A drone's motor controller has a cast case and a 3 mm plastic lid. Design the seal between them.

- The lid has a groove 1.35 mm deep and 3.4 mm wide. The case closes it with a flat face.
- The groove's inner edge runs 0.15 mm inside this line (x, y in mm from the lid's centre, mirrored to -y): 73.1, 25.5; 66.8, 31.8; 59, 31.8; 54, 36.8; -6.5, 36.8; -11.5, 31.8; -16.5, 31.8; -21.5, 36.8; -54, 36.8; -59, 31.8; -66.8, 31.8; -73.1, 25.5.
- Six M3 screws pull the lid down, at x -61.5, -14 and 61.5, y ±37.6.
- IPX6, from -40 to 65 C. The lid comes off for repair.
- 1,000 a year.

The lid is the weak partner. Its screws are up to 75.5 mm apart, and under the groove only 1.65 mm of plastic is left. A solid rubber seal would bow it between the screws and leak there. I use closed-cell silicone sponge, which needs little force, keeps water out of its cells and stays soft in the cold.

It is 2 mm thick. In the 1.35 mm groove it is squeezed by a third, which leaves some seal where the lid lifts a little.

The strip is 3.1 mm wide and follows the given line, so it has 0.15 mm of play on both sides and drops in without stretching. It bends round the screws with the groove, and no screw has to pass through it. As a flat ring of one thickness it is die-cut from sheet in one piece, with no joint to leak.

CAD program (build123d, mm):

```python
"""Lid gasket."""

import math
from build123d import *

ROOM = [(73.1, 25.5), (66.8, 31.8), (59, 31.8), (54, 36.8), (-6.5, 36.8), (-11.5, 31.8), (-16.5, 31.8), (-21.5, 36.8), (-54, 36.8), (-59, 31.8), (-66.8, 31.8), (-73.1, 25.5)]
GASKET_W = 3.1
GASKET_T = 2


def both_sides(half):
    """A closed outline from its half at +y."""
    return half + [(x, -y) for x, y in half[::-1]]


def outline(points, radius=0):
    """A face through the points, with round corners if a radius is given."""
    area = sum(a[0] * b[1] - b[0] * a[1] for a, b in zip(points, points[1:] + points[:1]))
    face = Face(Wire.make_polygon(points if area > 0 else points[::-1]))
    return face.fillet_2d(radius, face.vertices()) if radius else face


def grown(points, by):
    """The outline moved out by that much, with its corners kept sharp."""
    normals = [Vector(b[1] - a[1], a[0] - b[0]).normalized() for a, b in zip(points, points[1:] + points[:1])]
    way = by * math.copysign(1, sum(a[0] * b[1] - b[0] * a[1] for a, b in zip(points, points[1:] + points[:1])))
    moves = [(m + n) * (way / (1 + m.dot(n))) for m, n in zip(normals[-1:] + normals, normals)]
    return [(x + v.X, y + v.Y) for (x, y), v in zip(points, moves)]


def gasket_points(by):
    return grown(both_sides(ROOM), by)


def gasket_face():
    return (outline(gasket_points(GASKET_W), 1.5) - outline(gasket_points(0), 1.5)).face()


with BuildPart() as gasket:
    extrude(gasket_face(), GASKET_T, dir=(0, 0, 1))

result = gasket.part
```
